Two inductive switches on a column tell a lift that it is nearing its ends, and this part, carried by the lifting beam, trips both. The datum is the centre line of an 8 mm T-slot in the beam's side, at the beam's end. The switches are centred 70 mm beyond that end and are 25 mm wide. Their faces lie 5 mm in front of the slotted face, and they sense up to 5 mm. With the beam at its lowest, the lower switch is 10 mm below the slot line; at its highest, the upper switch is 60 mm below it. Each must respond 50 to 100 mm before the end and stay on until the end. There is no load beyond the beam's own movement; 30 a year.

An inductive switch needs only steel passing in front of it, so the flag is a flat 3 mm S235 rectangle, laser-cut. Lying on the slotted face, it leaves 5 − 3 = 2 mm to the switches, well within their range.

Its height follows from the two ends of travel. The lower edge is 65 mm below the slot line. It meets the lower switch 65 − 10 = 55 mm early, and is still 5 mm past the upper one's centre at the top. The upper edge is 13 mm above the line, so the upper switch responds 60 + 13 = 73 mm early. That makes 78 mm in all.

The flag is 145 mm long. Fifty lie on the beam, with two 6.6 mm holes 24 mm apart for M6 screws in the slot, which keep it from turning. The other 95 reach 12.5 mm past the switch's outer edge.

CAD program (build123d, mm):

```python
"""Switch flag.

x runs out past the beam's end and y up, from the flag's lower corner on the beam.
The slot's centre line meets the beam's end at (50, 65); the face at z = 3 lies on the beam.
"""

from types import SimpleNamespace as Sizes
from build123d import *

SLOT = Sizes(module=40, mouth=8, lip=4.5, wide=18, side=9, deep=13, floor=10, core=6.8, corner=4, thread=24)  # 40 series, slot 8
BEAM = Sizes(w=40, h=120, l=2160, x=145, z=2405, cap=4)
FLAG = Sizes(l=145, h=78, t=3, y=1030, z=2300, at=24, dy=24)
CLEAR = {4: 4.5, 5: 5.5, 6: 6.6, 8: 9, 10: 11, 12: 13.5, 16: 17.5}
X, Y, Z = Vector(1, 0, 0), Vector(0, 1, 0), Vector(0, 0, 1)
UNDER = (Align.CENTER, Align.CENTER, Align.MAX)


def at(x=0, y=0, z=0, up=Z, along=None):
    """A place whose z points `up` and whose x points `along`."""
    return Plane((x, y, z), x_dir=along or (Y if abs(up.X) == 1 else X), z_dir=up).location


def grid(dx, dy, x=0, y=0):
    """The corners of a rectangle about (x, y); a pair if one side is 0."""
    return sorted({(x + i * dx / 2, y + j * dy / 2) for i in (-1, 1) for j in (-1, 1)})


def holes(face, points, d, depth):
    with Locations([face * Pos(x, y) for x, y in points]):
        Cylinder(d / 2, depth, align=UNDER, mode=Mode.SUBTRACT)


def slab(x0, x1, y0, y1, z0, z1, mode=Mode.ADD):
    with Locations(((x0 + x1) / 2, (y0 + y1) / 2, (z0 + z1) / 2)):
        Box(abs(x1 - x0), abs(y1 - y0), abs(z1 - z0), mode=mode)


with BuildPart() as flag:
    slab(0, FLAG.l, 0, FLAG.h, 0, FLAG.t)
    holes(at(z=FLAG.t), grid(FLAG.dy, 0, FLAG.at, BEAM.z - SLOT.module - FLAG.z), CLEAR[6], FLAG.t)

result = flag.part
```
